The hollow foot of a bench-mounted robot arm needs a closure underneath that keeps dust and splashes from the wiring; 1,000 are needed a year. Measured upward from the sole, the foot has a round recess 131 mm across and 3.5 mm deep, with six evenly spaced M3 threads on a 122 mm circle in its floor. Inside 114.6 mm diameter the floor lies 2 mm deeper and takes a foam ring, 107.8 to 114 mm across and 3 mm thick when free, which the closure must squeeze to 2 mm; nothing may stand below the sole, because the foot bolts flat to a bench plate.

The only steady load is the foam's push. Its area is about 1,080 mm², so at an assumed 0.05 N/mm² the six screws share 54 N, or 9 N each. A flat disc of 1 mm 5052 sheet is enough, and laser cutting needs no tool of its own.

The disc is 130 mm across, which leaves 0.5 mm all round in the recess. It lies on the recess floor, so the step above it sets the foam's squeeze and tightening cannot change it.

Thickness is limited from below. With 1 mm of sheet, 2.5 mm of recess remains; an M3 button head takes 1.65 mm and stays 0.85 mm clear of the bench. The six 3.4 mm holes leave 2.3 mm of metal to the rim.

The model, in FreeCAD:

```python
"""Foot cover. z = 0 is its underside, 2.5 mm above the foot's sole; +z points up into the foot."""

import math
import FreeCAD as App
import Part
from FreeCAD import Vector

SHEET = 1
CLEARANCE = {2: 2.4, 2.5: 2.9, 3: 3.4, 4: 4.5, 5: 5.5, 6: 6.6}
COVER_R = 65
COVER_SCREWS = {"count": 6, "m": 3, "length": 6, "circle": 122}


def polar(r, angle, z=0):
    return Vector(r * math.cos(math.radians(angle)), r * math.sin(math.radians(angle)), z)


def spaced(count, start=None):
    """Evenly spaced angles that straddle +x, unless a start is given."""
    return [(180 / count if start is None else start) + k * 360 / count for k in range(count)]


def bolt_circle(screws, z, start=None):
    return [polar(screws["circle"] / 2, a, z) for a in spaced(screws["count"], start)]


cover = Part.makeCylinder(COVER_R, SHEET)
holes = [
    Part.makeCylinder(CLEARANCE[COVER_SCREWS["m"]] / 2, SHEET + 2, p)
    for p in bolt_circle(COVER_SCREWS, -1)
]
cover = cover.cut(holes)

result = cover
Part.show(result)
```
